- Front half of the guard round the spinning upper punch heads of a tablet press. It also catches the oil that they throw off.
- Datum: turret axis and die table top; the front half spans 180° to 360°.
- The turret's upper part has radius 225, and its rim ends 121 above the datum. A fixed cover begins at 267. The rear half of the guard meets this one at 180° and 360°.
- Two square posts, at 192° and 348°, have their outer faces at radius 233.3, with M6 threads at 175 and 250.
- A suction nozzle hangs on it at 218°, on two M6 studs at 136 and 152.
- A flat drip ring will be welded inside its lower edge.
- In front of it, two things hang from above past its whole height: the hopper's outlet, 398 from the axis at 276° and 108 across its clamp, and the feeder's drive, 379 from the axis at 290° and 28 across.
- Off and on again at each tooling change, by one person.
- 40 a year.

One person handles this guard often, so it should be light and come off past the outlet and the drive. Its two parts, of 1.5 mm 304, weigh about 1.3 kg together. Four screws hold them to the posts, and two join them.

In one piece it would not come off toward the front. It meets the clamp on the hopper's outlet after 110 mm and the feeder's drive after 144 mm, and it needs about 200 mm to clear the punch heads. So it is parted at 270°, and joined there by a strap 40 mm wide and 1.5 mm thick, welded inside the right part, as seen from the front, with two M6 weld nuts for screws through the left one. Each part comes off sideways, behind outlet and drive, and leaves by the window on its own side.

The parts stand 0.8 mm apart, and the strap covers the gap. The left part bears on the strap's free end, and needs no play there, because it draws clear as it moves sideways. The model shows the two parts screwed together, as one solid. The two screws are M6x12, like those in the posts. They end at radius 223, 22 mm outside the punch heads, and the clamp leaves about 100 mm in front of them for a key. The weld nuts are bought, and the model leaves them out.

The drip ring's designer is asked to part the ring at 270° too, with the same gap, and to cover that joint with a plate 20 mm wide and 1.5 mm thick, welded on top of the right part's ring, so that no oil drops through onto the feeder. The strap begins 5 mm up, above ring and plate.

The blanks are two plain strips, about 367 x 139 mm each, and the strap, 40 x 130 mm. All holes are laser-cut while they are flat, and then they are rolled; no press tool is needed.

Its inside radius is 233.5 mm, 0.2 mm outside the middle of the posts' faces and 8.5 mm clear of the turret. It reaches from 127 to 266 mm, 6 mm above the turning rim and 1 mm below the cover. Each outer end stops 0.2° short, so the two halves never jam.

The four post holes are 6.6 mm, and so are those for the joint's two screws. The two for the nozzle are 6 mm, because the studs are pressed into the sheet and stay with it.

CAD program (build123d, mm):

```python
"""Upper shroud, its two parts screwed together. z = 0 is its lower edge, 127 above the die table's top; the heights in the constants count from the floor, 1190 below that top."""

from build123d import *

HERE = Location()
SKIN = 1.5
SHROUD_R = 235
SHROUD_Z = (1317, 1457)
SHROUD_SPAN = (180.2, 359.8)
JOINT = (269.9, 270.1)  # the gap between the two parts
JOINT_SCREWS = 267.5  # through the left part, into weld nuts on the strap
STRAP_SPAN = (265.1, 274.9)  # welded to the right part; the left one bears on it
STRAP_Z = (1322, 1452)
SHROUD_POSTS = (192, 348)
SHROUD_SCREW_Z = (1365, 1440)
DUST_AT = 218
NOZZLE_SCREW_Z = (1326, 1342)
CLEAR = {3: 3.4, 4: 4.5, 5: 5.5, 6: 6.6, 8: 9, 10: 11, 12: 13.5, 16: 17.5}
ADD = Mode.ADD
CUT = Mode.SUBTRACT
CENTRE = [(0, 0)]


def pull(sketch, start, end, axis="Z", mode=ADD, place=HERE):
    """Extrudes a sketch from start to end along an axis."""
    plane = {"X": Plane.YZ.offset(min(start, end)), "Y": Plane.XZ.offset(-max(start, end)), "Z": Plane.XY.offset(min(start, end))}[axis]
    seat = place * plane.location
    extrude(sketch.moved(seat).faces(), amount=abs(end - start), dir=Plane(seat).z_dir, mode=mode)


def discs(d, start, end, at=CENTRE, axis="Z", mode=ADD, place=HERE):
    with BuildSketch(mode=Mode.PRIVATE) as outline:
        with Locations(*at):
            Circle(d / 2)
    pull(outline.sketch, start, end, axis, mode, place)


def holes(d, start, end, at=CENTRE, axis="Z", place=HERE):
    discs(d, start, end, at, axis, CUT, place)


def shape(points):
    """A closed outline; a third number rounds that corner."""
    flat = [p[:2] for p in points]
    clockwise = sum(a[0] * b[1] - a[1] * b[0] for a, b in zip(flat, flat[1:] + flat[:1])) < 0
    with BuildSketch(mode=Mode.PRIVATE) as outline:
        Polygon(*(flat[::-1] if clockwise else flat), align=None)
        for x, y, r in (p for p in points if len(p) == 3):
            fillet(outline.vertices().sort_by_distance((x, y, 0))[0], r)
    return outline.sketch


def turned(profile, mode=ADD, place=HERE, span=(0, 360)):
    """Revolves an outline of (radius, z) about z."""
    seat = place * Rot(0, 0, span[0]) * Plane.XZ.location
    revolve(shape(profile).moved(seat).faces(), Axis(place.position, Plane(place).z_dir), span[1] - span[0], mode=mode)


def ring(inside, outside, start, end, mode=ADD, span=(0, 360)):
    turned([(inside / 2, start), (outside / 2, start), (outside / 2, end), (inside / 2, end)], mode, span=span)


with BuildPart() as shroud:
    ring(2 * (SHROUD_R - SKIN), 2 * SHROUD_R, 0, SHROUD_Z[1] - SHROUD_Z[0] - 1, span=SHROUD_SPAN)
    ring(2 * SHROUD_R - 10, 2 * SHROUD_R + 10, -1, SHROUD_Z[1] - SHROUD_Z[0], CUT, JOINT)
    ring(2 * (SHROUD_R - 2 * SKIN), 2 * (SHROUD_R - SKIN), STRAP_Z[0] - SHROUD_Z[0], STRAP_Z[1] - SHROUD_Z[0], span=STRAP_SPAN)
    for d, angle, heights in [(CLEAR[6], a, SHROUD_SCREW_Z) for a in (*SHROUD_POSTS, JOINT_SCREWS)] + [(6, DUST_AT, NOZZLE_SCREW_Z)]:
        holes(d, SHROUD_R - 5, SHROUD_R + 1, [(0, z - SHROUD_Z[0]) for z in heights], "X", Rot(0, 0, angle))

result = shroud.part
```
